An obstacle radar has to stand off one leg of a spraying drone, looking ahead.

- The leg is a 20 mm tube with a 4.5 mm hole through it, square to its axis. An M4 x 30 screw comes through from the far side, over a 2 mm saddle washer.
- The radar is a sealed 85 g box, 62 mm square. It has an M6 thread, 11 mm deep, in the middle of one edge face, and that face must be 61 mm from the leg's axis.
- The radar's aim is set by turning it on its thread, then locked with a 3 mm jam nut.
- The support itself must not turn on the leg under vibration.
- It is hosed down every day. We need 500 a year.

With 500 a year and a light load, this is a bar job: 6061-T6, turned and threaded from one end, then turned and tapped from the other, and clear-anodised.

The foot is 14 mm across and is milled to the leg's 10 mm radius. That saddle shape stops it turning, so a single M4 screw is enough. The screw enters a tapped hole in the foot, deep enough for the 30 mm screw after it has crossed washer and tube.

Above the foot the stem slims to 10 mm, past a thin 22 mm collar. Its shoulder is at 55 mm from the leg's axis, 6 mm short of the radar, which leaves room for the 3 mm jam nut and a key. The M6 stud ends at 70 mm, so 9 mm enters the radar's 11 mm hole and can't bottom out. An undercut at the shoulder lets the thread run out cleanly.

The part in CadQuery (millimetres):

```python
"""Radar stalk."""

import math
import cadquery as cq

PITCH = {3: 0.5, 4: 0.7, 5: 0.8, 6: 1.0, 10: 1.0}  # M10 x 1 is a fine thread
LEG_D = 20
RADAR = 62
RADAR_OUT = 92


def tan(a):
    return math.tan(math.radians(a))


def spun(profile):
    """A profile of (radius, z) revolved about z."""
    return cq.Workplane("XZ").polyline(profile).close().revolve(360, (0, 0, 0), (0, 1, 0))


def drilled(d, depth, tap):
    """The room that a tapped hole takes: its thread at the major diameter, with the tap drill's hole and point beyond."""
    r = (d - PITCH[d]) / 2
    return spun([(0, 0), (d / 2, 0), (d / 2, tap), (r, tap), (r, depth), (0, depth + r / tan(59))])


STALK_FOOT = 7.5
STALK_SHOULDER = RADAR_OUT - RADAR / 2 - 6
STALK_THREAD = 15
STALK = [(14, STALK_FOOT), (14, 24), (22, 24), (22, 26), (10, 26), (10, STALK_SHOULDER), (4.6, STALK_SHOULDER), (4.6, STALK_SHOULDER + 2), (6, STALK_SHOULDER + 2),
         (6, STALK_SHOULDER + STALK_THREAD - 0.8), (4.4, STALK_SHOULDER + STALK_THREAD)]  # diameter, z

stalk = (
    spun([(0, STALK_FOOT), *((d / 2, z) for d, z in STALK), (0, STALK[-1][1])])
    .cut(drilled(4, 16.5, tap=14).translate((0, 0, STALK_FOOT)))
    .cut(cq.Workplane("YZ").circle(LEG_D / 2).extrude(15, both=True))
)

result = stalk
```
